A freezer lid has a folded steel skin that is open at both ends, and you are closing them. The opening is 555 mm deep and 42 mm high over the outside of the 0.4 mm sheet, with 6 mm corner radii at the top and 2.5 mm at the bottom. It is the same at either end. Underneath, the skin has only a 15 mm return along the front and the back; a 1.5 mm plastic panel, fitted after the ends are closed, covers the rest.

The skin is 879 mm long, and the finished lid may be up to 900 mm. Rigid foam is poured inside after the ends are closed. Until it sets, your part has to stay in place by itself; afterwards the foam bonds it. The sheet's raw edge must be hidden and out of reach of fingers. The part gets knocked and wiped down in daily use. 200,000 a year, two per lid.

The cap is an ABS moulding, tough enough for knocks and coloured right through. The skin's section is symmetrical front to back, so one shape fits either end and a single tool makes all 200,000.

A tongue reaches 8 mm into the skin, and tapers by 0.6 degrees to start easily. Over 554 mm, the moulding and the folded sheet together can vary by about 0.8 mm either way, so with a tongue that just filled the opening, some caps would be loose and others wouldn't go in. At its root the tongue is therefore 0.5 mm smaller than the opening at the front and at the back, which leaves a gap of 0.1 to 0.9 mm at each. Two thin crush ribs at either side, 1 mm high and 0.6 mm wide, take up that gap and keep the cap in place until the foam is poured. The ribs rise from nothing over the first 3 mm from the tip, or they would catch on the sheet. The tongue's height is 0.4 mm less than the opening's, since the two can vary there by about 0.3 mm either way.

The rising foam also pushes the cap outward. At 0.2 bar on 554 by 41 mm that is about 450 N, which the ribs can't hold, so the cap misses the need to stay in place by itself. The skin has nothing for it to catch on, and no sheet under most of its lower edge. The foaming fixture must press each cap against the sheet's edge until the foam sets, and bear those 450 N, or foam will also leak out through the gap. Whether the cap may depend on the fixture is for the lead engineer to decide.

Outside, the cap stands 1 mm proud of the skin all round, which covers the 0.4 mm raw edge. It adds 6 mm at each end, for a lid of 891 mm, and its outer edge is rounded to 1.5 mm.

The inside is hollow, leaving a 2.5 mm end wall and a tongue whose wall is about 1 mm at the front and the back, and 1.3 mm elsewhere. This saves material, avoids sink marks and gives the foam a pocket to grip.

CAD program (FreeCAD, mm):

```python
"""End cap. Its shoulder is z = 0, and its tongue goes into the skin."""

import math

import FreeCAD as App
import Part
from FreeCAD import Vector

SHEET = 0.4
LID_D = 555
LID_H = 42
LID_TOP_R = 6
LID_LOW_R = 2.5
CAP_W, CAP_STEP, TONGUE = 6, 1, 8
PLAY = (0.5, 0.2)  # between tongue and sheet: at the front and back, and above and below
RIB_H, RIB_W, RIB_LEAD, RIB_YS = 1, 0.6, 3, (10, 30)


def lid_outline(grow, z=0, play=(0, 0)):
    """The lid seen from one end: x along its depth, y up. The play comes off each side."""
    x = LID_D / 2 + grow - play[0]
    low = play[1] - grow
    top = LID_H + grow - play[1]
    top_r = LID_TOP_R + grow
    low_r = LID_LOW_R + grow
    corners = [
        (top_r, x - top_r, top - top_r),
        (top_r, top_r - x, top - top_r),
        (low_r, low_r - x, low + low_r),
        (low_r, x - low_r, low + low_r),
    ]
    arcs = [
        Part.makeCircle(r, Vector(cx, cy, z), Vector(0, 0, 1), 90 * i, 90 * (i + 1))
        for i, (r, cx, cy) in enumerate(corners)
    ]
    edges = []
    for i, arc in enumerate(arcs):
        edges += [Part.makeLine(arcs[i - 1].Vertexes[-1].Point, arc.Vertexes[0].Point), arc]
    return Part.Wire(edges)


def lid_block(grow, height, taper, z=0, play=(0, 0)):
    """The lid outline raised from z, each side leaning in by the taper in degrees."""
    lean = height * math.tan(math.radians(taper))
    return Part.makeLoft([lid_outline(grow, z, play), lid_outline(grow - lean, z + height, play)], True, True)


cap = lid_block(CAP_STEP, CAP_W, 1)
cap = cap.makeFillet(1.5, [e for e in cap.Edges if e.BoundBox.ZMin > CAP_W - 0.1])
tongue = lid_block(-SHEET, TONGUE, 0.6, play=PLAY).mirror(Vector(0, 0, 0), Vector(0, 0, 1))

# Crush ribs, drawn uncrushed: each bar crosses the tongue, and the pocket leaves only its ends
root = LID_D / 2 - SHEET - PLAY[0]
end = [(root + RIB_H, 0), (root + RIB_H - 0.05, RIB_LEAD - TONGUE), (root - 0.2, -TONGUE)]
points = [Vector(x, -RIB_W / 2, z) for x, z in end + [(-x, z) for x, z in reversed(end)]]
bar = Part.Face(Part.makePolygon(points + points[:1])).extrude(Vector(0, RIB_W, 0))
for y in RIB_YS:
    tongue = tongue.fuse(bar.translated(Vector(0, y, 0)))
pocket = lid_block(-SHEET - 1.5, TONGUE + CAP_W - 2.5, 0.6, z=-TONGUE)

result = cap.fuse(tongue).cut(pocket).removeSplitter()
Part.show(result)
```
